We need the soft nose of a toy mouse: the owner presses it as a button, the cat bites it, and it meets walls first. It sits on a rigid ABS plunger. Measured forward from the back of the plunger's flange, the flange is 9.2 mm across and 1.4 mm thick. A cross of ribs, 6.4 mm across and 2 mm thick, runs on round a 4.2 mm core to 5.1 mm. A knob 8.4 mm across follows to 6.5 mm, then a cone down to 2.1 mm across at 8.4 mm.

The plunger moves back by 1 mm into a socket in the shell. The socket's mouth is 12.6 mm across at 0.6 mm, and its floor, 10.8 mm across, lies at -1 mm. From the mouth the shell's edge rounds outward at 0.2 mm radius. The plunger has 0.15 mm of play across in its guide. The flange itself must land on that floor. The shell's cone is 13.4 mm across at its end; keep the nose under 16 mm. It must hold against a 50 N pull. 100,000 a year.

A pressed-on ball could be chewed off, so I mould this one in TPU directly over the plunger. The material fills the space behind the knob, between the ribs. A 50 N pull bears there on about 33 mm2, or 1.5 MPa, so the hold does not depend on adhesion.

The ball is 14.2 mm across, a little more than the cone's end, and centred on the knob's rear face. That leaves 3.8 mm of soft material ahead of the plunger's tip. Its back is cut flat, 0.3 mm ahead of the flange's rear face, so the rigid flange lands on the shell and not the TPU. Pressed fully in and centred, the ball clears the socket's rounded mouth by only about 0.06 mm. The plunger's play is 0.075 mm a side, so the ball can brush the mouth at the end of the stroke; the soft TPU gives way there, and the flange still lands. The mould parts at the ball's equator, its widest place.

The part in build123d (millimetres):

```python
"""Nose ball, X forward from its flat back; the back of the plunger's flange lies at X = -0.3.

The plunger is drawn with X from the toy's wheel axle, where the back of its flange lies at 47.2.
"""

import functools
import math
from build123d import *

DRAFT = 0.6
SLOPE = math.tan(math.radians(DRAFT))
LEAD_IN = 0.3  # chamfer at the mouths of bores and pockets
SCREW_L = 6
PILOT_D = 1.4
SEAT = 1.2
NOSE_X, NOSE_R = 52.3, 7.1
NOSE_BACK = 47.2
STOP_D, STOP_T, STOP_PROUD = 9.2, 1.4, 0.3  # the plunger's flange stands out of the ball, and lands on the shell in a crash
PLUNGER_D, PLUNGER_LAND, SHANK_D = 7, 2.6, 4.2  # guided at the cone's mouth and at the shank's end
CROSS_D, CROSS_T = 6.4, 2  # four ribs stiffen the shank against a sideways bite
KNOB_D, KNOB_T, PLUNGER_END = 8.4, 1.4, 55.6  # keys the ball that is moulded over it
GUIDE_X = 26.5
CAP_RECESS = 0.7
SPRING_SEAT = 29
SPRING_L = 6
AXLE = (0, 0)
CUT = Mode.SUBTRACT


def turned(points, axis=Axis.Z, mode=Mode.ADD):
    """Revolves a polygon: (radius, z) about Z, or (X, radius) about X."""
    with BuildSketch(Plane.XZ, mode=Mode.PRIVATE) as section:
        with BuildLine():
            Polyline(*points, close=True)
        make_face()
    return revolve(section.sketch, axis, mode=mode)


def hole(at, d, start, end, plane=Plane.XY, slope=0):
    """A hole along the plane's normal, with a lead-in at its mouth."""
    depth, foot = abs(end - start), Plane(plane.from_local_coords((*at, start)), plane.x_dir, plane.z_dir * (end - start))
    with BuildPart() as core:
        turned([(0, 0), (d / 2 + LEAD_IN, 0), (d / 2, LEAD_IN), (d / 2 - slope * depth, depth), (0, depth)])
    add(foot * core.part, mode=CUT)


def pilot(at, start, end, plane=Plane.XY):
    hole(at, PILOT_D, start, end, plane, SLOPE)


BALL_BACK, SHANK_END = NOSE_BACK + STOP_PROUD, GUIDE_X - CAP_RECESS


def disc(d, start, end):
    """(X, radius) round a collar on the plunger's shank, with drafted faces."""
    r, lean = SHANK_D / 2, 0.04
    return [(start - lean, r), (start, d / 2), (end, d / 2), (end + lean, r)]


@functools.cache
def make_plunger():
    r, seat = SHANK_D / 2, SPRING_SEAT + SPRING_L
    with BuildPart() as plunger:
        # Shank, the spring's seat, the guide's land with the stop flange, and the knob
        turned([(SHANK_END, 0), (SHANK_END, r - LEAD_IN), (SHANK_END + LEAD_IN, r), (seat - 1, r), (seat - 0.02, r + LEAD_IN), *disc(CROSS_D + 0.1, seat, seat + SEAT)[1:],
                *disc(PLUNGER_D, NOSE_BACK - PLUNGER_LAND, NOSE_BACK)[:3], *disc(STOP_D, NOSE_BACK + 0.02, NOSE_BACK + STOP_T)[1:],
                *disc(KNOB_D, NOSE_X, NOSE_X + KNOB_T)[:3], (PLUNGER_END, r / 2), (PLUNGER_END, 0)], Axis.X)
        with BuildSketch(Plane.YZ.offset(seat + SEAT / 2)):
            Rectangle(CROSS_D + 1, CROSS_T)
            Trapezoid(CROSS_T, CROSS_D / 2 + 0.5, 90 - DRAFT, align=(Align.CENTER, Align.MIN))
            mirror(about=Plane.XZ)
            Circle(CROSS_D / 2, mode=Mode.INTERSECT)
        extrude(amount=NOSE_X - seat)
        pilot(AXLE, SHANK_END, SHANK_END + SCREW_L, Plane.YZ)
    return plunger.part


def nose_form():
    """The ball's outside, x from its flat back."""
    with BuildPart() as ball:
        with BuildSketch():
            with Locations((NOSE_X - BALL_BACK, 0)):
                Circle(NOSE_R)
            Rectangle(2 * NOSE_R, 2 * NOSE_R, align=Align.MIN, mode=Mode.INTERSECT)
        revolve(axis=Axis.X)
    return ball.part


@functools.cache
def make_nose():
    with BuildPart() as ball:
        add(nose_form())
        with Locations((-BALL_BACK, 0)):
            add(make_plunger(), mode=CUT)
    return ball.part


result = make_nose()
```
